Housing of a compact air cylinder, which is also its mount; 20,000 a year. Distances run back from the front face, on the rod's axis.
- Mounting: M5 screws 16 mm apart, 9 mm back, through the wide or narrow sides, heads sunk on the wide ones; M5 threads 30 mm apart in both ends.
- Front: 8 mm rod; U-seal 8 x 11.6 x 3, heel at 2; pressed bush 10 x 6 from 10.7.
- 20 mm piston, front stop at 18. Its seal, 20.3 free, works between 28.7 and 56.6.
- Rear plug: 19.92 mm, stop face at 62.7, O-ring against the bore between 63.6 and 65.6, flange 21.9 mm from 66.9 to 68.1, then a DIN 472 ring 22 x 1.
- Two M5 air connections on one narrow side, one per end chamber.
- Round 4 mm position sensors along the wide sides.
- 0.7 MPa, proof 1.05; 900 N at either stop.
- Section within 45 x 30 mm.

The screws pass 8 mm from the axis, inside the bore's 10 mm radius, so the bore is blind, behind an 18 mm front wall.

I saw 71 mm lengths from a solid 40 x 26 mm extrusion in 6063-T6. The four sensor grooves are in the die and cost no machining. The bore is cut from the rear, honed, hard anodised and polished for the seal.

- Walls are 3 mm at the wide sides and 2.6 mm at the air recesses: 1.05 x 10.4 / 2.6 = 4.2 MPa at proof.
- Each 1.5 mm air drilling opens in a 20.8 mm recess with 25° ramps, so the seal meets no sharp edge on its way in. The rear recess's ramp starts at 57.6, 1 mm past the seal's groove.
- The rod seal enters through a 9 mm mouth with a funnel into a closed groove.
- The ring groove leaves 1.9 mm of rim behind it, but only 1 mm to the end threads.

CAD program (FreeCAD, mm):

```python
"""Body, with its front face at z = 0; distances back from it run along -z."""

import math
import FreeCAD as App
import Part
from FreeCAD import Vector

BORE, STROKE = 20, 25
BODY_W, BODY_T, BODY_L, BODY_R = 40, 26, 46 + STROKE, 0.4
SLOT_PITCH, SLOT_D, SLOT_MOUTH, SLOT_SINK = 23, 4.2, 3.2, 2.4  # grooves for 4 mm round switches
MARK_X, MARK_D = 18, 0.3  # the extrusion's marking line, on the port side
MOUNT_D, MOUNT_PITCH, MOUNT_AT, CBORE_D, CBORE_DEEP, MOUNT_SINK = 5.5, 16, 9, 9.3, 8, 6  # for M5 cap screws, ISO 4762
M5 = 5
M5_CORE = 4.2
M5_SINK = 5.4
END_PITCH, END_THREAD, END_DEEP = 30, 8, 10
PORT_SIDE, FRONT_PORT, REAR_PORT = 4.5, 19, BODY_L - 12.5  # ports M5 x 0.8
PORT_THREAD, PORT_DEEP = 5, 6.5
AIR_D, AIR_L, AIR_OFF = 1.5, 6, 1  # straight drillings from the ports' floors; the rear one is set off toward the cover
RECESS_D, RECESS_SPARE, LEAD_IN = 20.8, 0.3, 25  # each drilling opens in a ramped recess of the bore, so no seal meets its edge
WALL, ROD_HOLE = 18, 8.3  # front wall
GLAND_D, GLAND_AT, GLAND_W, GLAND_MOUTH, GLAND_FUNNEL = 11.6, 2, 3.5, 9, 9.8  # rod seal groove and the seal's way in
SEAT_D, SEAT_DEEP, SEAT_CORE, REAM_SHORT = 10, 7.3, 9.8, 0.5  # bushing seat, reamed H7 down to the bushing's chamfer
MOUTH_D, RING_D, RING_W, RING_EDGE = 22, 23, 1.1, 1.9  # for a DIN 472 ring 22 x 1
EDGE = 0.3
CORNER_R = 0.4
FLANGE_T = 1.2
RING_T, COVER_PLAY = 1, 0.2  # end play of flange and ring between the body's shoulder and the groove's flank: 0.08 to 0.38 at the limits
MOUTH_DEEP = RING_EDGE + RING_T + FLANGE_T + COVER_PLAY


def tan(degrees):
    return math.tan(math.radians(degrees))


def half_section(*corners):
    """A face to revolve about z, from (diameter, z) corners."""
    points = [Vector(d / 2, 0, z) for d, z in corners]
    return Part.Face(Part.makePolygon(points + points[:1]))


def drilling(part, start, end, d):
    """Cuts a straight passage between two points."""
    way = Vector(end) - Vector(start)
    return part.cut(Part.makeCylinder(d / 2, way.Length, Vector(start), way))


def circles_at(part, z, d):
    """The circular edges of diameter d about the z axis at height z."""
    return [e for e in part.Edges if isinstance(e.Curve, Part.Circle)
            and abs(e.Curve.Radius - d / 2) < 1e-3 and (e.Curve.Center - Vector(0, 0, z)).Length < 1e-3]


PORTS = ((PORT_SIDE, -FRONT_PORT), (-PORT_SIDE, -REAR_PORT))  # y and z on the +x face
AIR_HOLES = (PORTS[0], (-PORT_SIDE, -REAR_PORT - AIR_OFF))
RAMP_L, FUNNEL_L = (RECESS_D - BORE) / 2 / tan(LEAD_IN), (GLAND_FUNNEL - GLAND_MOUTH) / 2 / tan(LEAD_IN)
RECESS_HALF = AIR_D / 2 + RECESS_SPARE
FRONT_RECESS = FRONT_PORT + RECESS_HALF  # from the bore's floor to this depth
REAR_RECESS = (REAR_PORT + AIR_OFF - RECESS_HALF, REAR_PORT + AIR_OFF + RECESS_HALF)


def extrusion():
    """The extrusion."""
    along = Vector(0, 0, -BODY_L)
    bar = Part.makeBox(BODY_W, BODY_T, BODY_L, Vector(-BODY_W / 2, -BODY_T / 2, -BODY_L))
    bar = bar.makeFillet(BODY_R, [e for e in bar.Edges if abs(e.Length - BODY_L) < 1e-6])

    half = SLOT_MOUTH / 2
    centre = BODY_T / 2 - SLOT_SINK
    lip = centre + math.sqrt((SLOT_D / 2) ** 2 - half ** 2)
    outside = BODY_T / 2 + SLOT_SINK
    for x in (-SLOT_PITCH / 2, SLOT_PITCH / 2):
        for side in (-1, 1):
            left = Vector(x - half, side * lip, 0)
            right = Vector(x + half, side * lip, 0)
            bottom = Vector(x, side * (centre - SLOT_D / 2), 0)
            groove = Part.Arc(left, bottom, right).toShape()
            mouth = Part.makePolygon([right, Vector(x + half, side * outside, 0), Vector(x - half, side * outside, 0), left])
            bar = bar.cut(Part.Face(Part.Wire([groove] + mouth.Edges)).extrude(along))

    r, y = MARK_D / 2, -BODY_T / 2
    mark = Part.makePolygon([
        Vector(MARK_X + r, y, 0), Vector(MARK_X, y + r, 0), Vector(MARK_X - r, y, 0),
        Vector(MARK_X, y - r, 0), Vector(MARK_X + r, y, 0)])
    return bar.cut(Part.Face(mark).extrude(along))


def tapped_pocket(part, at, inward, thread, deep):
    """A countersunk M5 hole with a flat floor."""
    part = part.cut(Part.makeCylinder(M5_CORE / 2, deep, at, inward))
    part = part.cut(Part.makeCylinder(M5 / 2, thread, at, inward))
    return part.cut(Part.makeCone(M5_SINK / 2, M5 / 2, (M5_SINK - M5) / 2, at, inward))


floor, seat, step = -WALL, SEAT_DEEP - WALL, MOUTH_DEEP - BODY_L
body = extrusion()

# the rod's hole with its seal groove, the bushing seat, the blind bore with its recesses, the cover's shoulder and the ring's groove
bore = half_section(
    (0, 0), (GLAND_FUNNEL, 0), (GLAND_MOUTH, -FUNNEL_L), (GLAND_MOUTH, -GLAND_AT),
    (GLAND_D, -GLAND_AT), (GLAND_D, -GLAND_AT - GLAND_W), (ROD_HOLE, -GLAND_AT - GLAND_W),
    (ROD_HOLE, seat), (SEAT_CORE, seat), (SEAT_CORE, seat - REAM_SHORT), (SEAT_D, seat - REAM_SHORT), (SEAT_D, floor + EDGE), (SEAT_D + 2 * EDGE, floor),
    (RECESS_D, floor), (RECESS_D, -FRONT_RECESS), (BORE, -FRONT_RECESS - RAMP_L),
    (BORE, RAMP_L - REAR_RECESS[0]), (RECESS_D, -REAR_RECESS[0]), (RECESS_D, -REAR_RECESS[1]), (BORE, -REAR_RECESS[1] - RAMP_L),
    (BORE, step + RAMP_L), (RECESS_D, step), (MOUTH_D, step),
    (MOUTH_D, RING_EDGE + RING_W - BODY_L), (RING_D, RING_EDGE + RING_W - BODY_L), (RING_D, RING_EDGE - BODY_L), (MOUTH_D, RING_EDGE - BODY_L),
    (MOUTH_D, EDGE - BODY_L), (MOUTH_D + 2 * EDGE, -BODY_L), (0, -BODY_L))
body = body.cut(bore.revolve(Vector(0, 0, 0), Vector(0, 0, 1), 360))
body = body.makeFillet(CORNER_R, circles_at(body, floor, RECESS_D) + circles_at(body, step, MOUTH_D))

# mounting holes through the narrow faces and through the wide faces
cbore_floor = BODY_T / 2 - CBORE_DEEP
for side in (-1, 1):
    across = side * MOUNT_PITCH / 2
    body = drilling(body, (-BODY_W / 2, across, -MOUNT_AT), (BODY_W / 2, across, -MOUNT_AT), MOUNT_D)
    body = drilling(body, (across, -cbore_floor, -MOUNT_AT), (across, cbore_floor, -MOUNT_AT), MOUNT_D)
    for face in (-1, 1):
        seat_at = Vector(across, face * cbore_floor, -MOUNT_AT)
        body = drilling(body, (across, face * BODY_T / 2, -MOUNT_AT), seat_at, CBORE_D)
        body = body.cut(Part.makeCone(MOUNT_SINK / 2, MOUNT_D / 2, (MOUNT_SINK - MOUNT_D) / 2, seat_at, Vector(0, -face, 0)))

# tapped holes in both ends
for z, inward in ((0, Vector(0, 0, -1)), (-BODY_L, Vector(0, 0, 1))):
    for x in (-END_PITCH / 2, END_PITCH / 2):
        body = tapped_pocket(body, Vector(x, 0, z), inward, END_THREAD, END_DEEP)

# ports and their drillings
for y, z in PORTS:
    body = tapped_pocket(body, Vector(BODY_W / 2, y, z), Vector(-1, 0, 0), PORT_THREAD, PORT_DEEP)
for y, z in AIR_HOLES:
    body = drilling(body, (BODY_W / 2 - PORT_DEEP, y, z), (BODY_W / 2 - PORT_DEEP - AIR_L, y, z), AIR_D)

result = body.removeSplitter()
Part.show(result)
```
